The last gear of a toy's track drive turns a wheel that stands well outside the gearbox. Distances are from the vehicle's middle.

- Driven by a 10-tooth pinion: module 0.5, 20 degrees, shift +0.3, 13.05 mm away, from 19.4 to 24.1. Reduction 4.2:1. On the pinion's axis a larger wheel, of radius 9.35, turns from 16.6 to 19.4.
- Gear room: radius 11.3, from 15.15 to 24.3.
- Bearings: a 6 mm hole from 13.75 to 15.15; a 7.2 mm bore from 24.3 to 29.4, narrowing outward by 0.6 degrees a side.
- From 29.6 to 60.2 a fixed sleeve surrounds the shaft. Its bore is 7.09 mm and narrows likewise.
- A 3 mm steel rod on the axis ends at 59.5 and should support the shaft near the wheel.
- Wheel: hexagonal socket, 5.35 across flats, from 60.5 to 65.1, held by a 2.2 mm tapping screw whose tip reaches 60.
- Torque 22 mN m, peak 54. 200,000 a year.

Gear and shaft are one moulding, because a joint between them would have to pass 54 mN m inside a 7 mm bore. Acetal suits both the teeth and the running surfaces.

The ratio asks for 42 teeth. A shift of -0.3 balances the pinion's +0.3, so they mesh at the given distance. The face is 4 mm wide; at peak torque the teeth carry 54 / 10.5 = 5.1 N.

From the cover outward the shaft narrows from 7 mm by 0.6 degrees a side, as its bearings do. The core for the rod has the same taper, so the wall stays at 1.6 mm all along and shrinks evenly. The rod's bore is tightest, 3.1 mm, at the outer end, which is where the wheel's load comes in. At the inner end a 5.8 mm journal runs in the case.

The hexagon is 5.2 mm across flats and 4.5 long, with a 1.8 mm pilot hole for the screw. A ring-shaped recess lightens the gear's disc.

CAD program (FreeCAD, mm):

```python
"""Output gear. The steel rod lies in its shaft right out to the sprocket."""

import math
import FreeCAD as App
import Part
from FreeCAD import Vector

LEAST_DRAFT = 0.6
FINE_PLAY = 0.1
PILOT_D = 1.8
MOTOR_L = 25
MOTOR_TAIL_L = 2.3
MOTOR_PLAY = 0.1
MODULE = 0.5
SHIFT = 0.3
THINNING = 0.02
PRESSURE_ANGLE = 20
OUTPUT_TEETH = 42
CASE_IN = (MOTOR_L + MOTOR_TAIL_L) / 2 + MOTOR_PLAY
CASE_WALL = 1.4
CASE_OUT = 24.3
OUTPUT_Y = 19.8
OUTPUT_W = 4
END_PLAY = 0.2
JOURNAL_D, OUTPUT_D, OUTPUT_HEX, OUTPUT_HEX_L, OUTPUT_END = 5.8, 7, 5.2, 4.5, 65
ROD_D = 3
ROD_L = 119


def lean(height, angle):
    return height * math.tan(math.radians(angle))


def upright(d, z0, z1, draft):
    """A round post, d across at its start; draft narrows it toward its end."""
    height = abs(z1 - z0)
    return Part.makeCone(d / 2, d / 2 - lean(height, draft), height, Vector(0, 0, z0), Vector(0, 0, math.copysign(1, z1 - z0)))


def hexagon(flats, z):
    return [Vector(flats / math.sqrt(3) * math.cos(k * math.pi / 3), flats / math.sqrt(3) * math.sin(k * math.pi / 3), z) for k in range(6)]


def prism(flats, z0, z1, draft):
    """A hexagon drawn up from z0 to z1; draft narrows it toward z1."""
    low, high = hexagon(flats, z0), hexagon(flats - 2 * lean(z1 - z0, draft), z1)
    outlines = [low[::-1], high]
    outlines += [[low[k - 1], low[k], high[k], high[k - 1]] for k in range(6)]
    faces = [Part.Face(Part.makePolygon(points + points[:1])) for points in outlines]
    return Part.Solid(Part.Shell(faces))


def turned(corners):
    """A round piece from half of its section, (radius, z)."""
    points = [Vector(r, 0, z) for r, z in corners]
    return Part.Face(Part.makePolygon(points + points[:1])).revolve(Vector(0, 0, 0), Vector(0, 0, 1), 360)


def gear_face(teeth, shift, z, module=MODULE):
    """Involute teeth, one of them on +x."""
    angle, pitch = math.radians(PRESSURE_ANGLE), module * teeth / 2
    base, tip, root = pitch * math.cos(angle), pitch + module * (1 + shift - 0.1 * (shift > 0)), pitch - module * (1.25 - shift)

    def involute(r):
        a = math.acos(min(base / r, 1))
        return math.tan(a) - a

    def half(r):
        return (module * (math.pi / 2 + 2 * shift * math.tan(angle)) - THINNING) / (2 * pitch) + involute(pitch) - involute(r)

    def at(r, a):
        return Vector(r * math.cos(a), r * math.sin(a), z)

    start, step, edges = max(base, root), math.tau / teeth, []
    radii = [root if start - root < 0.15 else start, start + 0.4 * (tip - start), tip]
    for k in range(teeth):
        rise = [at(r, k * step - half(r)) for r in radii]
        fall = [at(r, k * step + half(r)) for r in reversed(radii)]
        foot, heel, following = at(root, k * step - half(root)), at(root, k * step + half(root)), at(root, (k + 1) * step - half(root))
        if radii[0] > root:
            edges.append(Part.makeLine(foot, rise[0]))
        edges += [Part.Arc(*rise).toShape(), Part.makeLine(rise[-1], fall[0]), Part.Arc(*fall).toShape()]
        if radii[0] > root:
            edges.append(Part.makeLine(fall[-1], heel))
        edges.append(Part.makeLine(heel, following))
    return Part.Face(Part.Wire(edges))


def lead_in(d, z, way, size=0.3):
    """The chamfer at the mouth of a bore that runs from z along way (1 or -1)."""
    return upright(d + 2 * size, z, z + way * size, 45)


def pilot(z0, z1):
    """The hole for a tapping screw that enters at z0."""
    return [upright(PILOT_D, z0, z1, LEAST_DRAFT), lead_in(PILOT_D, z0, math.copysign(1, z1 - z0))]


def output_radius(y):
    return OUTPUT_D / 2 - lean(y - CASE_OUT, LEAST_DRAFT)


shoulder, face, hex_from, rod_end = CASE_IN + CASE_WALL + END_PLAY, OUTPUT_Y + OUTPUT_W, OUTPUT_END - OUTPUT_HEX_L, ROD_L / 2 + END_PLAY
hub, rim = OUTPUT_D / 2 + 0.9, MODULE * (OUTPUT_TEETH / 2 - 1.25) - 1.6

gear = gear_face(OUTPUT_TEETH, -SHIFT, OUTPUT_Y).extrude(Vector(0, 0, OUTPUT_W))
gear = gear.cut(turned([(OUTPUT_D / 2, OUTPUT_Y), (rim, OUTPUT_Y), (rim - 0.2, face - 1.8), (OUTPUT_D / 2, face - 1.8)]))
shaft = turned([(0, CASE_IN), (JOURNAL_D / 2 - 0.3, CASE_IN), (JOURNAL_D / 2, CASE_IN + 0.3), (JOURNAL_D / 2, shoulder), (OUTPUT_D / 2 - 0.1, shoulder),
                (OUTPUT_D / 2 + 0.05, face - 1.7), (hub, face - 1), (hub, CASE_OUT - END_PLAY), (OUTPUT_D / 2, CASE_OUT - END_PLAY), (output_radius(hex_from), hex_from), (0, hex_from)])
gear = gear.fuse(shaft).removeSplitter()
drive = prism(OUTPUT_HEX, hex_from, OUTPUT_END, LEAST_DRAFT).common(upright(OUTPUT_HEX + 2 * OUTPUT_HEX_L, hex_from, OUTPUT_END, 45))
gear = gear.fuse(drive).removeSplitter()
for bore in [upright(ROD_D + FINE_PLAY, rod_end, CASE_IN, -LEAST_DRAFT), *pilot(OUTPUT_END, rod_end)]:
    gear = gear.cut(bore)

result = gear.removeSplitter()
Part.show(result)
```
